- Job: the middle layer of a small servo's case. It surrounds the motor and carries its heat outside.
- Datum: lower face, middle of the plan; +x toward the lead.
- Outside flush with its neighbours: 40.5 × 20.2, corners R1.5.
- Motor: 17 diameter, axis at x −10.05, up to z 19.2; gives off 3.9 W.
- Gear deck: 38.46 × 18.16, corners R1.63, underside at z 19.2. Four screws must clamp it against the layer above, whose seam is at z 21.2. A 0.5 rubber cord lies round it at that seam.
- Four M2 screws pass through at (±17.6, ±7.45).
- Cover below: four round spigots, R1.63, 0.8 high, on the same centres.
- Sensor and its mount at x 10.2: 10 wide, reaching y ±8.7.
- Soft lead grommet through the +x end: waist 6.15 × 3.35, 1 long, centred at z 0.5.
- 20,000 a year.

Nearly everything here runs straight through in z, so the part is a slice of its own 6063-T6 extrusion, sawn, milled at both ends and anodised. At 20,000 a year the die pays.

The section is a 1 mm tube that thickens into a cradle round more than half of the motor. The cradle is bored to 17.2, leaving 0.1 for heat-conducting paste. Over some 500 mm² the 3.9 W then cost about 1 K; an air gap would cost about 30. The four screw passages open inward through slits, so the die needs one core instead of five.

Milling adds a pocket for the deck at the top, a 1 mm deep one for the spigots below, a rebate for the cord and a 5.8 wide notch that squeezes the grommet. The height is 21.14, which is 0.06 short of the seam, so the screws clamp the deck and not this wall.

CAD program (build123d, mm):

```python
"""Middle case."""

import math
from build123d import *

LENGTH, WIDTH, CORNER_R = 40.5, 20.2, 1.5
LOWER_SEAM_Z = 4.8
UPPER_SEAM_Z = 26
WALL = 1
ROOM_L, ROOM_W = LENGTH - 2 * WALL, WIDTH - 2 * WALL
SCREW_X = 17.6
SCREW_Y = 7.45
REGISTER_R = ROOM_W / 2 - SCREW_Y
SEAM_GAP = 0.06  # the upper seam stays open by a hair, so that the case screws clamp the deck
CORNERS = [(i * SCREW_X, j * SCREW_Y) for i in (1, -1) for j in (1, -1)]
OUTPUT_X = 10.2
STAGE_1 = (0.3, 9, 51)
STAGE_4 = (0.5, 11, 34)


def centres(stage):
    return stage[0] * (stage[1] + stage[2]) / 2


CENTRE_X = OUTPUT_X - centres(STAGE_4)
MOTOR_X = CENTRE_X - centres(STAGE_1)
DECK_T = 2
SEAM_REBATE_W = 0.6
SEAM_REBATE_DEPTH = 0.4
PORT_D, PORT_WALL, PORT_SLIT = 2.4, 0.8, 1.4
CRADLE_BORE, CRADLE_REACH, CHANNEL_R, CHANNEL_SLIT = 17.2, 2.5, 0.5, 2.2  # the motor lies in it with 0.1 of heat-conducting paste, which isn't drawn
SPIGOT_ROOM = 1
LEAD_Z = 5.3
WAIST_W = 5.8
WAIST_H = 3


def level(z, base=0):
    """The plane at height z, in a piece whose origin lies at height base."""
    return Plane.XY.offset(z - base)


def case_outline():
    with BuildSketch() as outline:
        RectangleRounded(LENGTH, WIDTH, CORNER_R)
    return outline.sketch


def register_outline(grow=0):
    with BuildSketch() as outline:
        RectangleRounded(ROOM_L + 2 * grow, ROOM_W + 2 * grow, REGISTER_R + grow)
    return outline.sketch


def middle_section(bore=CRADLE_BORE):
    """The extrusion: a thin tube with a cradle round the motor. Two screws pass through channels behind the cradle and two through ports, all open; the deck lies on cradle and ports."""
    ports = [(x, y) for x, y in CORNERS if x > 0]
    with BuildSketch() as room:
        add(register_outline())
        with Locations((MOTOR_X + CRADLE_REACH, 0)):
            Rectangle(ROOM_L, ROOM_W, align=(Align.MAX, Align.CENTER), mode=Mode.SUBTRACT)
        with Locations(*ports):
            RectangleRounded(PORT_D + 2 * PORT_WALL, PORT_D + 2 * PORT_WALL, PORT_D / 2 + PORT_WALL / 2, mode=Mode.SUBTRACT)
            Circle(PORT_D / 2)
        for x, y in ports:
            with Locations(Location((x, y), math.copysign(135, -y))):
                Rectangle(PORT_D + PORT_WALL, PORT_SLIT, align=(Align.MIN, Align.CENTER))
        with Locations((MOTOR_X, 0)):
            Circle(bore / 2)
    with BuildSketch() as channels:
        add(register_outline())
        with Locations((MOTOR_X, 0)):
            Rectangle(LENGTH, WIDTH, align=(Align.MIN, Align.CENTER), mode=Mode.SUBTRACT)
            Circle(CRADLE_BORE / 2 + PORT_WALL, mode=Mode.SUBTRACT)
        fillet(channels.vertices().sort_by_distance((MOTOR_X, 0))[:4], CHANNEL_R)
        with Locations((MOTOR_X, 0)):
            for turn in (135, -135):
                Rectangle(CRADLE_BORE / 2 + 2 * PORT_WALL, CHANNEL_SLIT, turn, align=(Align.MIN, Align.CENTER))
    with BuildSketch() as section:
        add(case_outline())
        add([room.sketch, channels.sketch], mode=Mode.SUBTRACT)
    return section.sketch


base = LOWER_SEAM_Z
with BuildPart() as middle:
    extrude(middle_section(), amount=UPPER_SEAM_Z - SEAM_GAP - base)
    extrude(register_outline(), amount=SPIGOT_ROOM, mode=Mode.SUBTRACT)
    for grow, depth in ((0, DECK_T), (SEAM_REBATE_W, SEAM_REBATE_DEPTH)):
        with BuildSketch(level(UPPER_SEAM_Z, base)):
            add(register_outline(grow))
        extrude(amount=-depth, mode=Mode.SUBTRACT)
    with Locations((LENGTH / 2, 0, LEAD_Z - base)):
        Box(4 * WALL, WAIST_W, WAIST_H, mode=Mode.SUBTRACT)

result = middle.part
```
